One micro servo blinks both lids of an animatronic eye. This part turns the servo's swing into the push on two rods. Heights are measured from the servo's gear cap, along the shaft.

- Servo: supplied with a single-arm horn, top face at 4.5 mm, arm 1.5 mm thick, hub 7 mm across, tip 16 mm from the shaft. An M2.5 x 12 screw with a 5 mm head goes into the shaft, whose thread starts at 3.5 mm.
- Rods: 2.4 mm thick and 7 mm wide, centred at heights 9.5 and 13.3 mm. Both turn on one M3 x 12 screw, 13 mm from the shaft.
- Swing: 49° in all; the rods meet the crank at 34° or more.
- Torque: 0.18 N m at stall, in both directions.
- The centre screw must be reachable from outside with the rods fitted.
- Quantity: 400 a year.

Two rods side by side would bend a pin held at one end only, so the crank is a fork. The inner leg lies over the horn. The outer leg starts at 14.8 mm, 0.3 mm past the outer rod, and holds the pin's thread in a brass insert. The pin's tip sits 2 mm deep in the inner leg and stops 1.3 mm above the horn.

Printing a spline this fine is unreliable, so a pocket takes the servo's own horn, which carries the torque. The pocket runs out through the end of the leg, 2 mm past the arm's tip, for horns that vary.

A round hub 10 mm across rises to 13.8 mm and joins the legs through a short bridge. The centre screw seats in it at 12 mm, which puts 3.5 mm of thread in the shaft. The outer leg begins 3.2 mm from the axis, clear of the 2.5 mm radius of the screw head.

It is PLA, printed solid on its side, so the layers run round the fork.

The part in CadQuery (millimetres):

```python
"""Lid crank. A fork on the servo's horn that takes both rods on one pin."""

import cadquery as cq

PUSH, RUN = 0.2, 0.3  # clearance on the size: pushed together, running
M3_RUN = 3.3
INSERT_D = 4.0
HORN_HUB = 7
HORN_TOP = 4.5
HORN_T = 1.5
HORN_L = 14
HORN_ROOT = 5.5
HORN_TIP = 4
HORN_SPARE = 2.5
CRANK_R = 13
CRANK_Z = HORN_TOP - HORN_T
CRANK_LEG = 7.8
HORN_SEAT_D = 5.4
BLINK_W, BLINK_SEAT, BLINK_HUB, BLINK_GAP, BLINK_TOP, BLINK_BRIDGE = 10, 12, 13.8, 14.8, 17.8, (3.2, 6)


def level(z):
    return cq.Workplane("XY", origin=(0, 0, z))


def horn_pocket():
    """The pocket of the stock horn, open at the tip's end."""
    root, tip = (HORN_ROOT + PUSH) / 2, (HORN_TIP + PUSH) / 2
    end = HORN_L + HORN_TIP / 2 + HORN_SPARE
    arm = (
        cq.Workplane("XY")
        .polyline([(0, -root), (HORN_L, -tip), (end, -tip), (end, tip), (HORN_L, tip), (0, root)])
        .close()
        .extrude(HORN_TOP)
    )
    return cq.Workplane("XY").circle((HORN_HUB + PUSH) / 2).extrude(HORN_TOP).union(arm)


leg = level(CRANK_Z).center(CRANK_R / 2, 0).slot2D(CRANK_R + BLINK_W, BLINK_W).extrude(CRANK_LEG - CRANK_Z)
hub = level(CRANK_LEG).circle(BLINK_W / 2).extrude(BLINK_HUB - CRANK_LEG)
bridge = cq.Workplane("XY", origin=(BLINK_BRIDGE[0], 0, CRANK_LEG)).box(
    BLINK_BRIDGE[1] - BLINK_BRIDGE[0], BLINK_W / 2, BLINK_GAP - CRANK_LEG, centered=(False, True, False)
)
top = (
    cq.Workplane("XY", origin=(BLINK_BRIDGE[0], 0, BLINK_GAP))
    .box(CRANK_R - BLINK_BRIDGE[0], BLINK_W, BLINK_TOP - BLINK_GAP, centered=(False, True, False))
    .union(level(BLINK_GAP).center(CRANK_R, 0).circle(BLINK_W / 2).extrude(BLINK_TOP - BLINK_GAP))
)

crank = (
    leg.union(hub)
    .union(bridge)
    .union(top)
    .cut(horn_pocket())
    # the seat of the horn's centre screw
    .copyWorkplane(level(BLINK_HUB))
    .pushPoints([(0, 0)])
    .cboreHole(2.8, HORN_SEAT_D, BLINK_HUB - BLINK_SEAT, depth=BLINK_HUB)
    # the bore for the crank pin's tip, with a lead-in
    .copyWorkplane(level(CRANK_LEG))
    .pushPoints([(CRANK_R, 0)])
    .cskHole(M3_RUN, M3_RUN + 2 * RUN, 90, depth=CRANK_LEG)
    # the insert
    .copyWorkplane(level(BLINK_TOP))
    .pushPoints([(CRANK_R, 0)])
    .hole(INSERT_D, BLINK_TOP - BLINK_GAP)
)

result = crank
```
